When the crew lowers the crawler into a manhole, the rear rope hooks onto this part. The hook must find the middle by itself and sit at least 60 mm above the mounting holes, so that the machine hangs wheels down.

The datum is the midpoint between two level holes in the hull's flat rear end. They are 104 mm apart, 11 mm wide and 22 mm deep. An M4 screw from below crosses each hole 11 mm in. On the centre line, 39 mm up, the tether's plug comes straight back; its nut is 19 mm across. Fittings beside it reach 7 mm behind the hull's end. A 25 mm wide tow eye is centred 7 mm below the datum.

The rope pulls with 220 N, mostly straight back, and a snatch doubles that. Sewage and knocks are daily life. 120 a year.

One bent rod does the job without a weld that could rust or crack. Its legs go into the two holes, and each is tapped across for the M4 screw, which clamps it against the hole's wall.

The worst load is the snatch, pulling back at the top, 72 mm above the legs. In 10 mm rod that gives 440 x 72 / 2 legs / 98 mm³ = 161 MPa, below the 210 MPa or so at which plain 304 yields. An 8 mm rod would see 315 MPa and bend.

The uprights keep the legs' spacing of 104 mm, so plug, fittings and tow eye stay free between them. The loop stands 20 mm behind the hull, clear of the fittings. From the uprights both sides climb at 35 degrees to a peak in the middle, where the hook settles, 67 mm up on the inside. All bends have a 16 mm radius, so one tool makes them.

The part in FreeCAD (millimetres):

```python
"""Bail. Its peak holds the rear rope's hook on the middle and 65 above the folded crawler's centre of mass, so that it is lowered wheels down. A 2 g snatch asks 161 MPa of it."""

import math
import FreeCAD as App
import Part
from FreeCAD import Vector

EDGE = 0.5
ROD_IN = 22
ROD_SCREW_IN = 11
BAIL_D, BAIL_W, BAIL_REACH, BAIL_H, BAIL_SLOPE, BAIL_R = 10, 104, 20, 76, 35, 16  # the lowering bail at the rear


def fillet_polyline(points, radius):
    """A wire of straight lines through the points, with an arc at each inner corner."""
    edges = []
    start = points[0]
    for before, corner, after in zip(points, points[1:], points[2:]):
        a = (before - corner).normalize()
        b = (after - corner).normalize()
        half_angle = a.getAngle(b) / 2
        trim = radius / math.tan(half_angle)
        arc_start = corner + a * trim
        arc_mid = corner + (a + b).normalize() * (radius / math.sin(half_angle) - radius)
        arc_end = corner + b * trim
        edges.append(Part.LineSegment(start, arc_start).toShape())
        edges.append(Part.Arc(arc_start, arc_mid, arc_end).toShape())
        start = arc_end
    edges.append(Part.LineSegment(start, points[-1]).toShape())
    return Part.Wire(edges)


def rod_loop(d, width, corners, radius):
    """A loop of rod whose legs run along +y into the chassis; a screw goes through each leg, so that it can't pull out."""
    half = width / 2
    path = fillet_polyline([Vector(half, ROD_IN, 0), *corners, Vector(-half, ROD_IN, 0)], radius)
    profile = Part.Wire([Part.makeCircle(d / 2, Vector(half, ROD_IN, 0), Vector(0, -1, 0))])
    loop = path.makePipeShell([profile], True, False)
    loop = loop.makeChamfer(EDGE, [e for e in loop.Edges if e.CenterOfMass.y > ROD_IN - 0.01])
    screws = [Part.makeCylinder(2, d + 1, Vector(x, ROD_SCREW_IN, -(d + 1) / 2)) for x in (half, -half)]
    return loop.cut(screws)


BAIL_SHOULDER = BAIL_H - BAIL_W / 2 * math.tan(math.radians(BAIL_SLOPE))

half = BAIL_W / 2

result = rod_loop(BAIL_D, BAIL_W, [Vector(x, -BAIL_REACH, z) for x, z in ((half, 0), (half, BAIL_SHOULDER), (0, BAIL_H), (-half, BAIL_SHOULDER), (-half, 0))], BAIL_R)
Part.show(result)
```
